- Left support of a soldering robot's fixed bridge; 300 a year.
- Datum: foot of its inner face, mid-depth; x outward, y forward, z up.
- Base rail against the inner face: M6 threads at y ±17, z 30 and 82; 6 mm dowels, 5 proud, at y 0, z 22 and 90; 20 mm cable hole at z 56.
- Beam, 98 high, top at z 542: its end reaches x 21; M6 threads at y ±15, z 455.5 and 530.5.
- Beam's end piece, in front: M3 screws at x 24.5, z 470 and 516.
- Top cap: M3 screws at x 25, y ±35.
- A 3 kg controller hangs from the inner face, on M4 screws in two rows at y ±30, height adjustable. Its case begins at x 32.5.
- Six cables climb from base to beam.
- Load at the beam: 250 N along x when the head strikes its end stop, 130 N down.

Cables inside, adjustable screws outside and a constant section point to a hollow extrusion: 29 x 90 mm in 6063, 542 mm long, powder coated. Two T-slots in the inner face take the controller at any height.

At the top a notch 21 deep and 98 high receives the beam and leaves the 8 mm outer wall. Four countersunk M6 screws through that wall pull the beam against it. At the foot the screws bear on the 5 mm inner wall, and 11 mm holes in the outer wall let screws and key through. Reamed holes fit the dowels. The cable hole is 25 mm, wider than the rail's, and set 4.5 mm higher, because the cables turn upward there.

The side force gives 250 N x 411 mm = 103 N m at the upper screws. Carried by the two walls alone, 22.5 mm apart, that is about 4,570 N on the 159 mm² of inner wall left beside the screw holes, or 29 MPa.

The model, in FreeCAD:

```python
"""Left column."""

import math
import FreeCAD as App
import Part
from FreeCAD import Vector

PITCH = {3: 0.5, 4: 0.7, 5: 0.8, 6: 1.0, 8: 1.25, 12: 1.0, 16: 1.0}  # M12 and M16 are fine threads
CLEAR = {3: 3.4, 4: 4.5, 5: 5.5, 6: 6.6}
DOWEL_FIT = 0.02
BASE_X = 272
BASE_Z = 30
T_NECK, T_LIP, T_WIDE, T_DEEP = 5, 2, 9, 8
COLUMN_W = 29
COLUMN_D = 90
COLUMN_WALL = 8
COLUMN_SLOT_Y, COLUMN_BOLT_Y, COLUMN_BOLT_Z, COLUMN_INNER = 30, 17, (60, 112), 5
COLUMN_DOWEL_Z = (52, 120)
WAY_Z = 86
WAY_BEND_D = 25
BEAM_Z = 523
BEAM_H = 98
BEAM_TOP = BEAM_Z + BEAM_H / 2
BEAM_PORT_Y = 15
BEAM_PORT_Z = 37.5
END_BOLT = (296.5, 23)
CAP_SCREWS = [(284, 0), (297, -35), (297, 35)]
X, Y, Z = Vector(1, 0, 0), Vector(0, 1, 0), Vector(0, 0, 1)


def grid(w, h, x=0, y=0):
    return [(x + i * w / 2, y + j * h / 2) for i in (-1, 1) for j in (-1, 1)]


def outline(corners):
    """A face within corners (x, y) or (x, y, radius)."""
    spots, arcs, ends = [Vector(c[0], c[1], 0) for c in corners], [], []
    for k, (corner, here) in enumerate(zip(corners, spots)):
        back, on = spots[k - 1] - here, spots[(k + 1) % len(spots)] - here
        back.normalize()
        on.normalize()
        radius, half = (corner[2] if len(corner) > 2 else 0), back.getAngle(on) / 2
        reach = radius / math.tan(half)
        ends.append((here + back * reach, here + on * reach))
        if radius:
            inward = back + on
            inward.normalize()
            middle = here + inward * (radius * (1 / math.sin(half) - 1))
            arcs.append(Part.Arc(ends[-1][0], middle, ends[-1][1]).toShape())
        else:
            arcs.append(None)
    edges = []
    for arc, a, b in zip(arcs, ends, ends[1:] + ends[:1]):
        if arc:
            edges.append(arc)
        if (a[1] - b[0]).Length > 1e-6:
            edges.append(Part.LineSegment(a[1], b[0]).toShape())
    return Part.Face(Part.Wire(edges))


def mirrored(half):
    """The corners of a symmetric outline, from those right of x = 0."""
    return [*half, *[(-c[0], *c[1:]) for c in reversed(half)]]


def about(size, middle=0):
    return middle - size / 2, middle + size / 2


def holes(shape, spots, way, d, depth):
    """Holes from spots on a face that looks along way. At a screw's own diameter they are tapped."""
    for at in spots:
        shape = shape.cut(Part.makeCylinder(d / 2, depth, Vector(*at), -way))
    return shape


def tapped(shape, spots, way, m, screw):
    """Blind threads for a screw that goes in so far, with the tap's and the drill's run-out."""
    run_out = round(1.5 * PITCH[m] + 0.15, 1)
    shape = holes(shape, spots, way, m, screw + run_out)
    return holes(shape, spots, way, m - PITCH[m], screw + 2 * run_out)


def coned(shape, spots, way, d, mouth):
    for at in spots:
        shape = shape.cut(Part.makeCone(mouth / 2, d / 2, (mouth - d) / 2, Vector(*at), -way))
    return shape


def countersunk(shape, spots, way, m, depth):
    shape = holes(shape, spots, way, CLEAR[m], depth)
    return coned(shape, spots, way, CLEAR[m], 2.24 * m)  # ISO 10642


def dowelled(shape, spots, way, d, depth):
    """Reamed holes for dowels."""
    return holes(shape, spots, way, d + DOWEL_FIT, depth)


def t_slot(middle, top):
    """The corners of a T-slot in a face at top, from right to left."""
    half = [(T_NECK / 2, 0), (T_NECK / 2, -T_LIP), (T_WIDE / 2, -T_LIP), (T_WIDE / 2, -T_DEEP)]
    return [(middle + x, top + z) for x, z in mirrored(half)]


def column_section():
    """Outline and hollow; x = 0 is the inner face, with two T-slots."""
    half, web = COLUMN_D / 2, COLUMN_W - COLUMN_WALL
    outer = [(0, -half, 3.5), (COLUMN_W, -half, 1), (COLUMN_W, half, 1), (0, half, 3.5),
             *[(-deep, y) for middle in (COLUMN_SLOT_Y, -COLUMN_SLOT_Y) for y, deep in t_slot(middle, 0)]]
    hollow = mirrored([(COLUMN_SLOT_Y - 7.5, COLUMN_INNER), (COLUMN_SLOT_Y - 7.5, T_DEEP + 4, 1), (half - 5, T_DEEP + 4, 1), (half - 5, web)])
    return outer, [(c[1], c[0], *c[2:]) for c in hollow]


def plain_column():
    """The beam sits in its notch, against the outer wall."""
    outer, hollow = column_section()
    top, middle = BEAM_TOP - BASE_Z, BEAM_Z - BASE_Z
    bolts = [(y, z - BASE_Z) for y in (-COLUMN_BOLT_Y, COLUMN_BOLT_Y) for z in COLUMN_BOLT_Z]
    column = outline(outer).extrude(Z * top)
    column = column.cut(outline(hollow).extrude(Z * top))
    column = column.cut(Part.makeBox(COLUMN_W - COLUMN_WALL, COLUMN_D, BEAM_H, Vector(0, -COLUMN_D / 2, top - BEAM_H)))
    column = column.removeSplitter()
    column = holes(column, [(0, *at) for at in bolts], -X, CLEAR[6], COLUMN_INNER)
    column = holes(column, [(COLUMN_W, *at) for at in bolts], X, 11, COLUMN_WALL)
    column = dowelled(column, [(0, 0, z - BASE_Z) for z in COLUMN_DOWEL_Z], -X, 6, COLUMN_INNER)
    column = holes(column, [(0, 0, WAY_Z + 4.5 - BASE_Z)], -X, WAY_BEND_D, COLUMN_INNER)
    column = countersunk(column, [(COLUMN_W, *at) for at in grid(2 * BEAM_PORT_Y, 2 * BEAM_PORT_Z, 0, middle)], X, 6, COLUMN_WALL)
    return tapped(column, [(x - BASE_X, y, top) for x, y in CAP_SCREWS[1:]], Z, 3, 6)


side = -1

column = plain_column()
column = tapped(column, [(END_BOLT[0] - BASE_X, -side * COLUMN_D / 2, BEAM_Z - BASE_Z + z) for z in about(2 * END_BOLT[1])], Y * -side, 3, 7)

result = column.removeSplitter()
Part.show(result)
```
